Behind each sloping corner of a mobile robot's cover, nine signal lamps need a carrier that joins their circuit board to the cover. The cover is ABS, 3.7 mm thick, and no fastener may show outside. Taking the middle of the slope's upper edge as datum, six lamps lie 23 mm down at 18 mm pitch, and three lie 50 mm down at the same pitch, both rows centred. Each lamp is 10 mm across with an 11 mm collar at its foot, stands 13.5 mm above the board and should show 1 to 3 mm outside the cover. The board is 1.6 mm thick and must come off for repair; its two 3.2 mm screw holes lie 36 mm to either side and 39 mm down. Stay within 60 mm of the middle and between 8 and 65 mm down the slope. We need 600 a year.

The lamp height sets the thickness. With 3.7 mm of cover and 8 mm of holder, a 13.5 mm lamp stands 1.8 mm proud.

ABS sheet suits because it can be solvent-glued to the ABS cover, which leaves nothing visible outside. The part is flat, so it is routed from the sheet and needs no mould. It is not laser-cut, because a laser melts and chars ABS this thick and drives hydrogen cyanide out of it.

The nine holes are 11.5 mm, which lets the 11 mm collars pass with 0.25 mm all round. That leaves 6.5 mm of material between neighbours. The outline follows the two rows: 108 mm wide at the six lamps and narrowing to 54 mm under the three, 45 mm deep in all.

The board is held by 2.9 mm tapping screws in two drilled 2.3 mm pilot holes. An 8 mm screw goes 6.4 mm into the holder, so its tip stays short of the cover. The pilots sit in the free corners between the rows, 7.5 mm from the sloping edge.

The model, in CadQuery:

```python
"""Lamp holder."""

import cadquery as cq

LAMP_PITCH, LAMP_ROWS, LAMP_D = 18, ((6, 23), (3, 50)), 10  # count, and distance down the facet
LAMP_HOLDER_T, LAMP_SCREWS = 8, [(-36, -39), (36, -39)]  # holder and board behind the lamps
LAMP_OUTLINE = [(-54, -13), (-54, -35), (-27, -58), (27, -58), (54, -35), (54, -13)]
LAMP_CORNER_R = 3

LAMPS = [((k - (count - 1) / 2) * LAMP_PITCH, -down) for count, down in LAMP_ROWS for k in range(count)]
LAMP_PILOT_D = 2.3

# solvent-glued behind a facet
result = (
    cq.Workplane("XY")
    .polyline(LAMP_OUTLINE)
    .close()
    .extrude(LAMP_HOLDER_T)
    .edges("|Z")
    .fillet(LAMP_CORNER_R)
    .faces(">Z")
    .workplane(origin=(0, 0, 0))
    .pushPoints(LAMPS)
    .hole(LAMP_D + 1.5)
    .pushPoints(LAMP_SCREWS)
    .hole(LAMP_PILOT_D)
)
```
